A motor sits inside a robot's hollow forearm, and its two short leads must end at sockets on the outside. This part shuts the hand hole behind the motor and carries those sockets. The datum is the hole's centre.

- Hand hole: 90 mm across, in a flat round boss 118 mm across.
- The boss has four M5 threads on a 104 mm circle, at 45° to the forearm's axis.
- Power socket: 400 V, thread M25x1.5, hexagon 31 mm across flats inside, and a nut of the same size outside.
- Signal socket: thread M20x1.5, hexagons 26 mm across flats.
- The nuts tighten onto a wall 4 mm thick.
- A spanner must reach each hexagon, and the inner ones must pass into the hole.
- Plugs are pushed in and pulled out at service; coolant mist outside.
- 300 a year.

A flat plate does the job, because the boss is flat and the sockets bring their own threads. The sockets want a 4 mm wall. In S235 that is stiff enough for a 90 mm opening when a plug is pushed in. The blank is laser cut, tumbled to take off the sharp edges, and painted. Painted all over, the plate has no sure earth, though it carries a 400 V socket. So before painting, a circle of 40 mm round the power socket's hole is masked on the inner face, and the socket's earthed shell bears on bare steel. The hexagon measures 35.8 mm over its corners, so the paint's edge stays 2 mm clear of it.

It is round and 118 mm across, flush with the boss, so no edge stands out to catch chips. Four 5.5 mm holes match the threads. Dry on the boss, the plate would not keep coolant mist out. So when it is fitted, a bead of liquid gasket goes round the hand hole, on the 4 mm of boss inside the screw holes. Another goes round each socket's thread, under the nut; it stays on the outside, off the bare steel. Plugs come and go without touching the gasket, but whoever takes the plate off must lay a new bead round the hand hole.

The two sockets must share the 90 mm opening. I put the power socket 22 mm to one side of the centre, and the signal socket at 17 and 19 mm on the other. Over their corners the hexagons then reach 40 and 41 mm from the centre, inside the hole's 45. Between the hexagons about 10 mm stay free for a spanner. Both holes are 0.4 mm larger than the threads.

The part in CadQuery (millimetres):

```python
"""Socket cover. Shuts the forearm's hand hole, and carries the sockets at which the A6 motor's own leads end"""

import math
import cadquery as cq


def polar(r, angle):
    return r * math.cos(math.radians(angle)), r * math.sin(math.radians(angle))


def ring(d, count, phase=0.0):
    return [polar(d / 2, phase + 360 * k / count) for k in range(count)]


CLEARANCE = {3: 3.4, 4: 4.5, 5: 5.5, 6: 6.6, 8: 9, 10: 11, 12: 13.5, 16: 17.5, 20: 22, 24: 26}
CAP_D = 90
CAP_SCREWS = ring(CAP_D + 14, 4, 45)
A6_INLETS = {25: (-22, 0), 20: (17, 19)}  # thread and place of the power and the signal socket


def socket_cover_flat():
    s = cq.Workplane("XY").circle(CAP_D / 2 + 14)
    for d, spot in A6_INLETS.items():
        s = s.pushPoints([spot]).circle(d / 2 + 0.2)
    return s.pushPoints(CAP_SCREWS).circle(CLEARANCE[5] / 2)


# The inner face, on z = 0, stays unpainted in a circle of 40 round the power socket's hole, which earths the plate.
# Liquid gasket seals the plate on its boss, and both sockets under their nuts
result = socket_cover_flat().extrude(4)
```
